This part closes a drone's parcel latch and carries its servo. Datum: middle of the lower edge, on the inner face; x right, y up, z outward.

The latch housing behind it is 44 wide and 35 high, with a loop notch 5.6 wide and 13 high at x 0. From it stand a 2 mm pivot pin at (6.5, 12.4), 2 mm proud, and a 3 mm peg at (−9.5, 4), 1.4 proud. The pin must be held in and pushes down with 34 N. Screws of 2 mm pass at (0.3, 20.3), (19.2, 27) and (19.2, 5.4).

The servo's shaft points inward at (−14.3, 24.2). Its case is 12.2 wide, from y 7.5 to 30.3, and ends at z 3.5. An 11.6 mm collar, and a 5.6 mm one 6.6 below it, reach z −0.5. Its ears rest at z 9, with screws at y 5 and 32.8; the lower one passes on into the housing and holds the cover to it. With the latch closed, the servo's horn points 30° left of straight up. Its flat lead, 4 × 1.3 with the plug already on, crosses the top edge above the shaft. Outdoor use; 600 a year.

Most of the cover is a 3 mm plate. Under the servo it rises to a seat 15.4 wide and 9 high, where the ears need it. The case drops into a window 12.7 × 23.3 mm, and a keyhole passes the two collars.

The pivot pin locates the cover in a 2.1 mm hole, 2.4 deep. A 1.5 mm hole beyond it leaves a step that keeps the pin in. The peg only clocks the cover, so its slot is 1 mm longer than wide and points at the pivot. Two round holes would not always fit two prints.

The lead's plug can't pass through a closed loop. The clip on the top edge therefore has a 1.2 mm slit under one leg, and the lead is pushed in sideways. A tick on the inner face shows where the closed servo horn should point.

PETG is printed on the inner face, with seat and clip standing up. The pin's hole is drilled to size.

The part in CadQuery (millimetres):

```python
"""Latch cover."""

from math import atan2, degrees
import cadquery as cq

PLAY = 0.3  # running clearance in the plane of the latch
LEAD_IN = 0.4
UP = (True, True, False)
SMALL_CLEAR = 2.2
SMALL_PILOT = 1.6
SMALL_SINK_D = 4
LONG_CLEAR = 2.4  # ISO 273 medium, for the long ear screw in the cover
PIN_SLIP = 2.1
PIN_SEAT, DRILL_POINT = 2.4, 0.3  # depth in the cover, and the drill's point in diameters
PEG_HOLE = 3.3
PEG_DEPTH = 2
PEG_SLOT = 1  # a peg that only clocks a piece lies in a slot, so much longer than wide, which takes up the prints' scatter
SERVO_L, SERVO_W = 22.8, 12.2
SERVO_UP = 8
SERVO_AXIS = 6.1  # shaft from the lead's end of the case
SERVO_MID = SERVO_AXIS - SERVO_L / 2
SERVO_COLLAR_D, SERVO_GEAR_D, SERVO_GEAR_AT = 11.6, 5.6, 6.6
EAR_T = 2.5
EAR_PITCH = 27.8
SERVO_X, SERVO_Y = -14.3, 24.2  # the shaft
MODULE_W, MODULE_H, MODULE_R, MODULE_FOOT_R = 44, 35, 1.5, 0.6
BASE_T, COVER_T = 10, 3
SEAT_W, SEAT_T, SEAT_R = 15.4, 6, 0.8
WINDOW_PLAY = 0.5  # round the servo's case: 23.3 x 12.7
CLIP_W, CLIP_H, CLIP_R, CLIP_WALL, CLIP_BLEND = 7.4, 3.5, 2.5, 1.1, 0.8
CLIP_SLIT = 1.2  # under the clip's outer leg: the lead is pushed in sideways, with its plug on
NOTCH_W, NOTCH_H, NOTCH_MOUTH_R = 5.6, 13, 1.2
PIVOT = (6.5, 12.4)
BOSS_D, BOSS_H, BOSS_HOLE = 5.2, 1, 1.5
COVER_SCREWS = [(0.3, 20.3), (19.2, 27), (19.2, 5.4)]
COVER_PEG = (-9.5, 4)  # the pivot pin locates the cover, and this peg clocks it
PEG_TO_PIVOT = degrees(atan2(PIVOT[1] - COVER_PEG[1], PIVOT[0] - COVER_PEG[0]))
UPPER_EAR, LOWER_EAR = ((SERVO_X, SERVO_Y + SERVO_MID + s * EAR_PITCH / 2) for s in (1, -1))
SERVO_Z = BASE_T + COVER_T + SEAT_T + EAR_T
CRANK_REST = 120
MARK_AT, MARK = 8.5, (3.4, 1, 0.4)  # a tick inside the cover, which the closed horn points at


def module_plate():
    notch = cq.Workplane("XY").slot2D(2 * NOTCH_H, NOTCH_W, 90).extrude(COVER_T)
    mouth = cq.selectors.BoxSelector((-NOTCH_W, -1, 0.5), (NOTCH_W, 1, COVER_T - 0.5))
    return (
        cq.Workplane("XY")
        .box(MODULE_W, MODULE_H, COVER_T, centered=(True, False, False))
        .edges("|Z and <Y").fillet(MODULE_FOOT_R)
        .edges("|Z and >Y").fillet(MODULE_R)
        .cut(notch)
        .edges(mouth).fillet(NOTCH_MOUTH_R)
    )


top = COVER_T + SEAT_T
case_end = SERVO_Z - SERVO_UP - BASE_T - PLAY

# servo seat
seat = (
    cq.Workplane("XY", origin=(-MODULE_W / 2, 0, 0))
    .box(SEAT_W, MODULE_H, top, centered=False)
    .edges("|Z and >X").fillet(SEAT_R)
    .edges("|Z and <X and <Y").fillet(MODULE_FOOT_R)
    .edges("|Z and <X and >Y").fillet(MODULE_R)
)

# bridge clip for the lead
clip_root = cq.Workplane("XY", origin=(SERVO_X, MODULE_H - CLIP_H, 0)).box(
    CLIP_W + 2 * CLIP_BLEND + 1, CLIP_H, top, centered=(True, False, False)
)
clip = (
    cq.Workplane("XY", origin=(SERVO_X, MODULE_H, 0))
    .box(CLIP_W, 2 * CLIP_H, top, centered=UP)
    .edges("|Z").fillet(CLIP_R)
    .union(clip_root)
    .edges(cq.selectors.NearestToPointSelector((SERVO_X + CLIP_W / 2, MODULE_H, top / 2)))
    .fillet(CLIP_BLEND)
)

cover = module_plate().union(seat).union(clip).faces(">Z").edges().chamfer(PLAY)

tunnel = (
    cq.Workplane("XY", origin=(SERVO_X, MODULE_H, 0))
    .box(CLIP_W - 2 * CLIP_WALL, CLIP_H - CLIP_WALL, top, centered=(True, False, False))
    .edges("|Z and >Y").fillet(CLIP_R - CLIP_WALL)
)
slit = cq.Workplane("XY", origin=(SERVO_X - CLIP_W, MODULE_H, 0)).box(
    CLIP_W, CLIP_SLIT, top, centered=False
)
cover = cover.cut(tunnel.union(slit))

# window for the servo's case
window = cq.Workplane("XY", origin=(SERVO_X, SERVO_Y + SERVO_MID, case_end)).box(
    SERVO_W + WINDOW_PLAY, SERVO_L + WINDOW_PLAY, top, centered=UP
)
# keyhole for its collar
keyhole = (
    cq.Workplane("XY", origin=(SERVO_X, SERVO_Y, 0))
    .circle((SERVO_COLLAR_D + WINDOW_PLAY) / 2)
    .extrude(top)
    .moveTo(0, -SERVO_GEAR_AT)
    .circle((SERVO_GEAR_D + WINDOW_PLAY) / 2)
    .extrude(top)
)
mark = (
    cq.Workplane("XY")
    .box(*MARK, centered=UP)
    .translate((MARK_AT, 0, 0))
    .rotate((0, 0, 0), (0, 0, 1), CRANK_REST)
    .translate((SERVO_X, SERVO_Y, 0))
)
cover = cover.cut(window).cut(keyhole).cut(mark)

boss = (
    cq.Workplane("XY", origin=(*PIVOT, COVER_T))
    .circle(BOSS_D / 2)
    .extrude(BOSS_H)
    .faces(">Z").edges().chamfer(PLAY)
)
# from the inner face; the step in the hole keeps the pin
pin_hole = (
    cq.Workplane("XZ", origin=(*PIVOT, 0))
    .polyline([
        (0, 0),
        (PIN_SLIP / 2 + PLAY, 0),
        (PIN_SLIP / 2, PLAY),
        (PIN_SLIP / 2, PIN_SEAT),
        (BOSS_HOLE / 2, PIN_SEAT + DRILL_POINT * (PIN_SLIP - BOSS_HOLE)),
        (BOSS_HOLE / 2, COVER_T + BOSS_H),
        (0, COVER_T + BOSS_H),
    ])
    .close()
    .revolve(360, (0, 0), (0, 1))
)
cover = cover.union(boss).cut(pin_hole)

# the peg's slot points at the pivot
peg_slot = (
    cq.Workplane("XY", origin=(*COVER_PEG, 0))
    .slot2D(PEG_SLOT + PEG_HOLE, PEG_HOLE, PEG_TO_PIVOT)
    .extrude(PEG_DEPTH)
)
peg_rim = cq.selectors.BoxSelector(
    (COVER_PEG[0] - PEG_HOLE, COVER_PEG[1] - PEG_HOLE, -0.5),
    (COVER_PEG[0] + PEG_HOLE, COVER_PEG[1] + PEG_HOLE, 0.5),
    boundingbox=True,
)
cover = cover.cut(peg_slot).edges(peg_rim).chamfer(LEAD_IN)

cover = (
    cover.copyWorkplane(cq.Workplane("XY", origin=(0, 0, COVER_T)))
    .pushPoints(COVER_SCREWS)
    .cskHole(SMALL_CLEAR, SMALL_SINK_D, 90, depth=COVER_T)
    .copyWorkplane(cq.Workplane("XY", origin=(0, 0, top)))
    .pushPoints([UPPER_EAR])
    .cskHole(SMALL_PILOT, SMALL_CLEAR, 90, depth=top)
    # the long screw passes into the housing, and holds the cover on while the latch is off the drone
    .copyWorkplane(cq.Workplane("XY", origin=(0, 0, top)))
    .pushPoints([LOWER_EAR])
    .cskHole(LONG_CLEAR, SMALL_CLEAR + 2 * PLAY, 90, depth=top)
)

result = cover
```
